A servo motor's shaft carries a pulley, a magnet rotor and an encoder hub at 2,500 rpm; 20,000 are made a year. Taking the mounting face as zero: ahead of it, the pulley needs 40 mm of 12 h6 with a flat 0.5 mm deep, and loads the shaft with 190 N across at 20 mm, 107 N along either way and 1.5 N m; behind it sit a bearing of 12 mm bore from 3.5 to 11.5 mm, a rotor core of 14 mm bore from 13.75 to 43.75 mm, a bearing of 10 mm bore from 54.5 to 62.5 mm, which locates the shaft both ways, and a hub of 8 mm bore from 66.6 to 75.6 mm, with a magnet ring in its last 2 mm, which is turned on the shaft to set its zero.

The pulley's pull bends the shaft most near the front bearing, with about 5 N m. In the 11.5 mm grinding groove there, that gives 33 MPa, so plain C45 turned from bar is enough.

Diameters fall from a 16 mm collar toward both ends, so each neighbour slides on from its own side. The core is pressed against the collar on a knurled seat of 14.04 mm. The journals are ground to 12.005 and 10.004 mm for a light press fit, with grooves where the wheel runs out.

The rear bearing sits between a 12.5 mm shoulder and a groove for a 10 mm circlip, which takes the outward pull. The front bearing has only a shoulder, of 13.8 mm.

The stub for the hub is 7.98 mm and fully round, since a flat would fix the zero. The pulley's flat is 37 mm long and stops 3 mm short of the mounting face. Centre holes at both ends serve the grinding.

The part in build123d (millimetres):

```python
"""Shaft. The mounting face lies at z = 86.5 (FACE), and the pulley's end points toward +z. The flat looks toward +x; the core seat has a straight knurl, drawn here as a plain cylinder. The stub is round, so that the hub can be turned to the poles."""

import math
from build123d import *

SHEET = 0.5
STATOR_SHEETS = 71
COVER_TOP = 26
STACK_LOW = COVER_TOP + 14
STACK = STATOR_SHEETS * SHEET
STACK_TOP = STACK_LOW + STACK
STACK_MID = STACK_LOW + STACK / 2
SKIRT, PLATE = 4, 7
FACE = STACK_TOP + SKIRT + PLATE
TIP = FACE + 40


def lean(height, angle):
    return height * math.tan(math.radians(angle))


FRONT_BEARING = (12, 17.1, 28)  # 6001 ZZ C3: bore, inner ring, outside
REAR_BEARING = (10, 15.1, 26)  # 6000 ZZ C3
BEARING_W = 8
FRONT_SEAT = FACE - 0.5
WAVE_GAP = 3
FRONT_BEARING_Z = FRONT_SEAT - WAVE_GAP - BEARING_W
REAR_BEARING_Z = 24
SHAFT_CLIP = (9.6, 1, 1.8, 3.3, 1.5)  # DIN 471 10 x 1
CLIP_PLAY = 0.05  # on each side of a circlip in its groove
SHAFT_GROOVE_Z, SHAFT_GROOVE_W = REAR_BEARING_Z - SHAFT_CLIP[1] - CLIP_PLAY, SHAFT_CLIP[1] + 2 * CLIP_PLAY
POST_END = 9
ROW_SHEETS = 30
ROW = ROW_SHEETS * SHEET
CORE_LOW = STACK_MID - ROW
CORE_BORE = 14
READER = (4, 4, 1)
READER_GAP = 0.9  # the reader allows 0.5 to 1.25
DISC_Z = POST_END + READER[2] + READER_GAP
POLE_RING_T = 2
HUB_H = 9
SHAFT_D = 12  # h6 output, for a pulley or coupling
FLAT_DEPTH = 0.5
FLAT_CUTTER = 5
FLAT_LENGTH = 37
TIP_CHAMFER = 0.5
FRONT_TIGHT, REAR_TIGHT = 0.005, 0.004  # middles of k5 on the journals
CORE_TIGHT, SLIP, OUTPUT_UNDER = 0.04, 0.02, 0.006  # middles of the other fits
STUB_D, STUB_END, STUB_TOP = 8, DISC_Z + POLE_RING_T, DISC_Z + HUB_H
NECK_D, NECK_L, REAR_SHOULDER_D, FRONT_SHOULDER_D = 9.6, 1, 12.5, 13.8
COLLAR_D, COLLAR_T = 16, 1.5
RELIEF_W, RELIEF_DEPTH = 1.5, 0.25  # run-out for the grinding wheel
RAMP = 15  # lead-in of the three press seats
CENTRE_D = 2.4  # 60 degree centre holes


def half_section(*points):
    """A profile of (radius, z) points, to revolve about z."""
    with BuildSketch(Plane.XZ) as section:
        Polygon(*points, align=None)
    return section.sketch


def shaft_steps():
    """(diameter, from z, to z), from the encoder stub to the tip."""
    rear, front, core_top = REAR_BEARING[0] + REAR_TIGHT, FRONT_BEARING[0] + FRONT_TIGHT, CORE_LOW + 2 * ROW
    tops = [
        (STUB_D - SLIP, STUB_TOP), (NECK_D, STUB_TOP + NECK_L), (rear, REAR_BEARING_Z + BEARING_W), (REAR_SHOULDER_D, CORE_LOW - COLLAR_T), (COLLAR_D, CORE_LOW),
        (CORE_BORE + CORE_TIGHT, core_top + 1), (FRONT_SHOULDER_D, FRONT_BEARING_Z), (front, FRONT_BEARING_Z + BEARING_W + 1), (SHAFT_D - OUTPUT_UNDER, TIP),
    ]
    return [(d, low, top) for (d, top), low in zip(tops, [STUB_END] + [top for d, top in tops])]


def shaft_reliefs():
    """(diameter, from z) of the groove at each ground shoulder."""
    return [(STUB_D - 2 * RELIEF_DEPTH, STUB_TOP - RELIEF_W), (REAR_BEARING[0] - 2 * RELIEF_DEPTH, REAR_BEARING_Z + BEARING_W - RELIEF_W), (FRONT_BEARING[0] - 2 * RELIEF_DEPTH, FRONT_BEARING_Z)]


def make_ring(outer, inner, height):
    with BuildPart() as ring:
        with BuildSketch():
            Circle(outer / 2)
            Circle(inner / 2, mode=Mode.SUBTRACT)
        extrude(amount=height)
    return ring.part


centre, steps, profile = CENTRE_D / 2 / lean(1, 30), shaft_steps(), []
for before, (d, low, top), after in zip(steps[:1] + steps, steps, steps[1:] + steps[-1:]):
    ramp_in, ramp_out = ((d - other[0]) / 2 / lean(1, RAMP) if 0 < d - other[0] < 0.5 else 0 for other in (before, after))
    profile += [(d / 2, low + ramp_in), (d / 2, top - ramp_out)]
with BuildPart() as shaft:
    revolve(half_section((0, STUB_END), *profile, (0, TIP)), Axis.Z)
    chamfer(shaft.edges().group_by(Axis.Z)[0] + shaft.edges().group_by(Axis.Z)[-1], TIP_CHAMFER)
    for d, z in shaft_reliefs():
        revolve(half_section((d / 2, z), (COLLAR_D, z), (COLLAR_D, z + RELIEF_W), (d / 2, z + RELIEF_W)), Axis.Z, mode=Mode.SUBTRACT)
    with Locations((0, 0, SHAFT_GROOVE_Z)):
        add(make_ring(COLLAR_D, SHAFT_CLIP[0], SHAFT_GROOVE_W), mode=Mode.SUBTRACT)
    for z, way in ((STUB_END, 1), (TIP, -1)):
        revolve(half_section((0, z), (CENTRE_D / 2, z), (0, z + way * centre)), Axis.Z, mode=Mode.SUBTRACT)
    with BuildSketch(Plane.YZ.offset(SHAFT_D / 2 - FLAT_DEPTH)):
        with Locations((0, TIP)):
            SlotOverall(2 * FLAT_LENGTH, FLAT_CUTTER, rotation=90)
    extrude(amount=1, mode=Mode.SUBTRACT)

result = shaft.part
```
